Inside a lifting mast, an upright trough guides the cables and hoses that follow the carriage. Two of these parts, one above the other, hold it to a mast post.

Datum: the lifting rod's axis; x to the right, y backward.

- The post's front face lies at y = 137 and spans x = 125 to 205.
- The trough's back is at x = 189.5. M5 screws hold it at y = -48 and y = -8, at one height.
- The carriage passes up to x = 175. The cover's inner face is at x = 205, and in front at y = -76.
- The trough loads each part with up to 60 N in any direction.
- Dry, unheated air with some solvent vapour.

Yearly need: 80.

Only 30 mm lie between the carriage and the cover, and the trough's back already stands 14.5 mm outside the carriage. A flat bar on edge fits there: 8 mm thick, from x = 189.5 to 197.5. It leaves 7.5 mm to the cover for the screws' heads.

I cut it by laser from S235, 40 mm high and 205.5 mm long, and weld its square end to the post. The front end has rounded corners. Two 5.5 mm clearance holes take the trough's screws.

The worst load is sideways, across the thin section. 60 N at 165 mm from the post give 9,900 N mm; on a section modulus of 40 x 8² / 6 = 427 mm³ that is 23 MPa, and the bracket bends by about 0.25 mm.

CAD program (CadQuery, mm):

```python
"""Carrier bracket. Reaches forward from the right upright, past the carriage, to the trough's back.

Drawn lying flat: x runs backward from the rod's axis, y up from the bar's mid-height, and z to the right from the trough's back."""

import cadquery as cq

UPRIGHT = 80
UPRIGHT_Y = 177
UPRIGHT_FACE = UPRIGHT_Y - UPRIGHT / 2
CARRIER_W = 81
CARRIER_Y = -28
STAY_W, STAY_T, STAY_SCREWS = 40, 8, 40
CLEAR = {4: 4.5, 5: 5.5, 6: 6.6, 8: 9, 10: 11, 12: 13, 16: 17.5}

front = CARRIER_Y - CARRIER_W / 2

result = (
    cq.Workplane("XY")
    .box(UPRIGHT_FACE - front, STAY_W, STAY_T, centered=(False, True, False))
    .translate((front, 0, 0))
    .edges("|Z and <X")
    .fillet(6)
    .cut(
        cq.Workplane("XY")
        .pushPoints([(CARRIER_Y + side * STAY_SCREWS / 2, 0) for side in (-1, 1)])
        .circle(CLEAR[5] / 2)
        .extrude(STAY_T)
    )
)
```
